A toy robot's right arm is a hollow, fixed limb in two halves, and this is the rear one. The datum is the wrist's centre, with z up the arm and the front half meeting it at y = 0.

The hand has a flange 18.6 mm across, from z 0.95 to 1.85, on a 17.4 mm neck. A ring with a 17.3 mm bore, the cuff, is slid on over the shoulder end and grips the wrist from z 6.6 to 9. The torso holds the arm in its own seam by two openings. One is 5.9 mm high and 7.9 mm deep, centred 4.1 mm inward at z 25.1 in a face tilted 19 degrees to the arm, with flats 3 mm inside. The other is 2.5 mm high and 9.1 mm deep at z 1.5, and reaches 17 mm inward. A 3 mm lamp with a 3.8 mm collar shines down into the hand, and its two 0.7 mm wires pass through the shoulder. The front half has a boss for a 2.3 x 8 mm tapping screw with a 4.4 mm head, 2.2 mm outward at z 15.2. A child may lift the 350 g toy by this hand, 3.4 N. 200,000 a year.

The arm has to hold the toy's weight with no visible joint, so it locks into the torso's seam. At the shoulder this half forms half of a tenon 5.6 mm high and 7.6 mm deep. A flange 10.6 mm deep across both halves catches 0.2 mm behind the torso's flats. Lifting by the hand gives 3.4 N x 26 mm = 88 N mm, under 3 MPa in the hollow tenon. A second tenon from the wrist's rim enters the lower opening, so a push on the hand does not twist the shoulder.

The half is moulded in ABS with a 1.5 mm sleeve, parted at y = 0. An 18.8 mm groove traps the hand's flange. A 17.4 mm seat gives the ring its grip, which closes the wrist. One screw closes the rest; its head sits in a 4.7 mm well, on a floor 2.6 mm from the seam. A 2 mm high channel through the tenon carries the wires, and a bulkhead above the wrist seats the lamp.

The part in CadQuery (millimetres):

```python
"""Right arm rear."""

import math
import cadquery as cq

RIB = 1.2
DRAFT, PIN_DRAFT = 1.0, 0.6
CLEAR = 2.6
WELL = 4.9
WRIST_X, WRIST_Z, ARM_TILT = 46, 96.5, 30
RIM_D = 20.8
RIM_HIGH = 2.8
CUFF_TOP = 9
SEAT_D = 17.4
SLEEVE = [(6.2, 0, 8.6), (10, 0, 8.5), (13, -0.35, 8.25), (16.5, -1.25, 8), (19.5, -2.6, 7.85), (22.5, -4.6, 7.8), (25.5, -7.1, 7.7), (28.5, -10, 7.5),
          (31.5, -13.2, 7)]  # z, centre, radius
SHOULDER_X, SHOULDER_Z, SHOULDER_LEAN = 29.95, 115.7, 11
TENON_Z, TENON_HIGH, TENON_HALF, TENON_LONG, FLANGE_HALF, FLANGE = 0.5, 5.6, 3.8, 3.2, 5.3, 1.8  # as large as the cuff will pass
STEADY_LOW, STEADY_HIGH, STEADY_HALF, STEADY_END = 0.4, 2.6, 4.5, 15.6  # a second tenon, from the wrist's rim into the torso's seam
HAND_D = 17
ARM_SCREW, ARM_FLOOR, BULKHEAD = (2.2, 15.2), 2.6, 6.4

HALF_SPACE = cq.Workplane("XZ").rect(120, 120).extrude(60)  # the side of the seam on which the half is built


def between(u, v, start, end, draft=DRAFT):
    """A block between two x and two z, extruded toward -y; it narrows by draft from start to end."""
    return (cq.Workplane("XZ", origin=(0, start, 0))
            .moveTo(sum(u) / 2, sum(v) / 2)
            .rect(abs(u[1] - u[0]), abs(v[1] - v[0]))
            .extrude(start - end, taper=draft))


def pin(at, d, start, end, draft=PIN_DRAFT):
    """A tapered pin toward -y; it widens if draft is negative."""
    long = start - end
    return cq.Workplane(obj=cq.Solid.makeCone(d / 2, d / 2 - long * math.tan(math.radians(draft)), long,
                                              cq.Vector(at[0], start, at[1]), cq.Vector(0, -1, 0)))


def turned(points):
    """A profile of (radius, z) points, revolved about z."""
    return cq.Workplane("XZ").polyline(points).close().revolve(360, (0, 0, 0), (0, 1, 0))


def row_at(rows, at):
    """The row of a table at any height, on smooth curves through its rows."""
    k = max(i for i in range(len(rows) - 1) if rows[i][0] <= at or i == 0)
    before, a, b, after = rows[max(k - 1, 0)], rows[k], rows[k + 1], rows[min(k + 2, len(rows) - 1)]
    step = b[0] - a[0]
    t = (at - a[0]) / step
    return [(1 + 2 * t) * (1 - t) ** 2 * q + t * t * (3 - 2 * t) * r + step * t * (1 - t) * ((1 - t) * (r - p) / (b[0] - before[0]) - t * (s - q) / (after[0] - a[0]))
            for p, q, r, s in zip(before, a, b, after)]


def rows_of(rows, count):
    return [row_at(rows, rows[0][0] + (rows[-1][0] - rows[0][0]) * k / (count - 1)) for k in range(count)]


def arch(half, high, count):
    """Half a section, from seam to seam, as (across, height) points. It leans in by the draft and runs one point past the seam."""
    lean, points = math.tan(math.radians(1.5 * DRAFT)), []
    for k in range(count + 1):
        c, s = math.cos(math.pi * k / count), math.sin(math.pi * k / count)
        points.append((c * (half - lean * high * s), high * s))
    past = points[1][1]
    return [(half + lean * past, -past), *points, (-half - lean * past, -past)]


def at_shoulder(body):
    """From the frame of the left shoulder into that of the left arm."""
    shoulder = cq.Location((SHOULDER_X, 0, SHOULDER_Z), (0, 1, 0), -SHOULDER_LEAN)
    wrist = cq.Location((WRIST_X, 0, WRIST_Z), (0, 1, 0), -ARM_TILT)
    return cq.Workplane(obj=body.val().moved(wrist.inverse * shoulder))


def sleeve(inset=0.0):
    wires = []
    for z, centre, radius in rows_of(SLEEVE, 10):
        bend = math.hypot(1, row_at(SLEEVE, z + 1)[1] - centre)
        points = [cq.Vector(centre + x, -h, z) for x, h in arch(radius - inset * bend, radius - inset, 12)]
        wires.append(cq.Wire.assembleEdges([
            cq.Edge.makeSpline(points, parameters=list(range(len(points)))),
            cq.Edge.makeLine(points[-1], points[0]),
        ]))
    return (cq.Workplane(obj=cq.Solid.makeLoft(wires))
            .intersect(HALF_SPACE)
            .intersect(at_shoulder(between((inset, 40), (-40, 20), 0.2, -15))))


half = turned([(0, -0.9), (RIM_D / 2 - 0.5, 0.1), (RIM_D / 2, 0.5), (RIM_D / 2, RIM_HIGH - 0.12), (SEAT_D / 2, RIM_HIGH + 0.05),
               (SEAT_D / 2, CUFF_TOP - 0.3), (SEAT_D / 2 - 0.3, CUFF_TOP), (0, CUFF_TOP)])
half = half.intersect(HALF_SPACE).union(sleeve())
for across, half_deep in (((-TENON_LONG - 1, 0.8), TENON_HALF), ((-TENON_LONG - FLANGE, -TENON_LONG), FLANGE_HALF)):  # tenon and flange
    half = half.union(at_shoulder(between(across, (TENON_Z - TENON_HIGH / 2, TENON_Z + TENON_HIGH / 2), 0, -half_deep, PIN_DRAFT)))
half = half.union(between((-STEADY_END, -SEAT_D / 2), (STEADY_LOW, STEADY_HIGH), 0, -STEADY_HALF, PIN_DRAFT))  # takes a push on the hand, so that the shoulder isn't twisted

# the sleeve's room, around the screw's well
room = (
    sleeve(1.5)
    .cut(pin(ARM_SCREW, WELL + 2 * RIB - 0.3, 0, -10, -PIN_DRAFT))
    .cut(turned([(0, 0), (9, 0), (9, BULKHEAD + 0.4), (2, BULKHEAD), (0, BULKHEAD)]))  # the bulkhead's draft
)
half = half.cut(room)

# the wrist with the hand's groove, the lamp's seat and the way for its wires
lip, groove, seat = HAND_D / 2 + 0.3, HAND_D / 2 + 0.9, SEAT_D / 2 - 1.5
half = half.cut(turned([(0, -1), (lip, -1), (lip, 0.85), (groove, 0.92), (groove, 1.88), (seat, 2.1), (seat, BULKHEAD - RIB - 0.3), (1.55, BULKHEAD - RIB),
                        (1.55, BULKHEAD + 1), (0, BULKHEAD + 1)]))
half = half.cut(at_shoulder(between((-6.5, 2.5), (TENON_Z - TENON_HIGH / 2 + FLANGE, TENON_Z + TENON_HIGH / 2 - FLANGE),
                                    0.2, FLANGE - TENON_HALF, PIN_DRAFT)))

# the screw's well and its clearance hole
half = half.cut(pin(ARM_SCREW, WELL - 0.2, -ARM_FLOOR, -10, -PIN_DRAFT))
half = half.cut(cq.Workplane("XZ", origin=(0, 1, 0)).moveTo(*ARM_SCREW).circle(CLEAR / 2).extrude(4))

result = half.rotate((0, 0, 0), (0, 0, 1), 180)
```
